I need the holder for the left eye lens of a pair of binoculars. It never moves on its collar once assembled. 50,000 a year, outdoor use.

Heights in mm from the bridge arm's underside; the arm's top is at 5.4. The holder goes over a fixed collar, 28.54 in diameter, with a flat top at 21.2 and a groove from 19.2 to 20.5. An M2 x 3 cone-point screw at 20.05 works against the groove's upper edge. A lens cell below rises to 20.6 and must not be touched.

The lens is 20 across with a rim 2 thick, and needs 18 clear; its rim sits at 25. A retaining ring, 22 x 0.5 thread and 2.5 high, goes on top of it. A rubber eyecup, with a 34.4 bore from 6.7 to 24, stretches over the outside; its bead, 0.5 high, lies between 20.8 and 22.95. The user's face presses on that cup.

The lens has to stay centred and square to the collar, so the holder is turned from 6061 aluminium and anodised, with its cross hole tapped M2.

The 28.6 mm bore slips over the collar and has a chamfered mouth. Its ceiling at 21.2 lands on the collar's top. The cone-point screw pushes on the groove's upper edge and so draws the holder down on to that face, which sets the height and leaves 0.6 mm above the lens cell.

The lens lies in a 20.1 mm pocket on a 1 mm ledge, which leaves 18 mm clear. The 22 x 0.5 thread starts 0.2 mm below the lens's top, so the ring reaches the glass before it runs out of thread. This neck is 25 mm across and ends flush with the ring, at 29.5.

Outside, the skirt is 35.4 mm across, which stretches the eyecup by 3%. A groove 0.5 mm deep takes the bead.

The part in FreeCAD (millimetres):

```python
"""Eye cap."""

import FreeCAD as App
import Part
from FreeCAD import Vector

LEFT, RIGHT = 1, -1
HEAD_D = 28.6
HEAD_TOP = 21.2
GROOVE_Z = 19.2
GROOVE_W = 1.3
DRUM_Z = 6.7
EYE_DRUM_D = 35.4
EYE_DRUM_TOP = 24
DIOPTRE_PIN = 12.6
DIOPTRE_RISE = 6.2
DIOPTRE_DOWN = 1.2
DIOPTRE_DROP = DIOPTRE_RISE / 2 - DIOPTRE_DOWN
EYE_LENS_D, EYE_LENS_T, EYE_SEAT, EYE_POCKET, EYE_RING_THREAD, EYE_RING_H, BEAD_Z, BEAD_W, BEAD_H = 20, 2, 25, 0.7, 22, 2.5, 20.8, 2.15, 0.5
CONE_BITE = 0.35  # the eye cap's screw bears on the upper edge of the collar's groove, and draws the cap down
CELL_SCREW = {LEFT: (2, GROOVE_Z + GROOVE_W - CONE_BITE - 0.1), RIGHT: (3, DIOPTRE_PIN)}  # thread and height


def turned(*corners):
    """A body of revolution from its (radius, height) corners."""
    points = [Vector(x, 0, z) for x, z in corners]
    profile = Part.Face(Part.makePolygon(points + points[:1]))
    return profile.revolve(Vector(0, 0, 0), Vector(0, 0, 1), 360)


def eye_cell_levels(side):
    """The ceiling of the bore, and the lens seat. The left holder sits on its collar; the right eye's, not made here, has room to go down."""
    return (HEAD_TOP, EYE_SEAT) if side == LEFT else (HEAD_TOP + DIOPTRE_DOWN, EYE_SEAT - DIOPTRE_DROP)


side = LEFT

r, bore, lens, ring = EYE_DRUM_D / 2, HEAD_D / 2, EYE_LENS_D / 2, EYE_RING_THREAD / 2
(ceiling, seat), (screw, screw_z) = eye_cell_levels(side), CELL_SCREW[side]
rim, top = seat + EYE_LENS_T - 0.2, seat + EYE_LENS_T + EYE_RING_H
groove = [(r, BEAD_Z), (r - BEAD_H, BEAD_Z), (r - BEAD_H, BEAD_Z + BEAD_W), (r, BEAD_Z + BEAD_W)]  # for the eyecup's bead
cell = turned(
    (bore, DRUM_Z + 1), (bore + 0.35, DRUM_Z), (r, DRUM_Z), *groove,
    (r, EYE_DRUM_TOP - 0.6), (r - 0.6, EYE_DRUM_TOP), (ring + 1.5, EYE_DRUM_TOP),
    (ring + 1.5, top), (ring, top), (ring, rim), (ring - 0.25, rim),
    (ring - 0.25, seat + EYE_POCKET), (lens + 0.05, seat + EYE_POCKET), (lens + 0.05, seat),
    (lens - 1, seat), (lens - 1, ceiling), (bore, ceiling),
)
screw_hole = Part.makeCylinder(screw / 2, EYE_DRUM_D, Vector(0, 0, screw_z), Vector(1, 0, 0))

result = cell.cut(screw_hole)
Part.show(result)
```
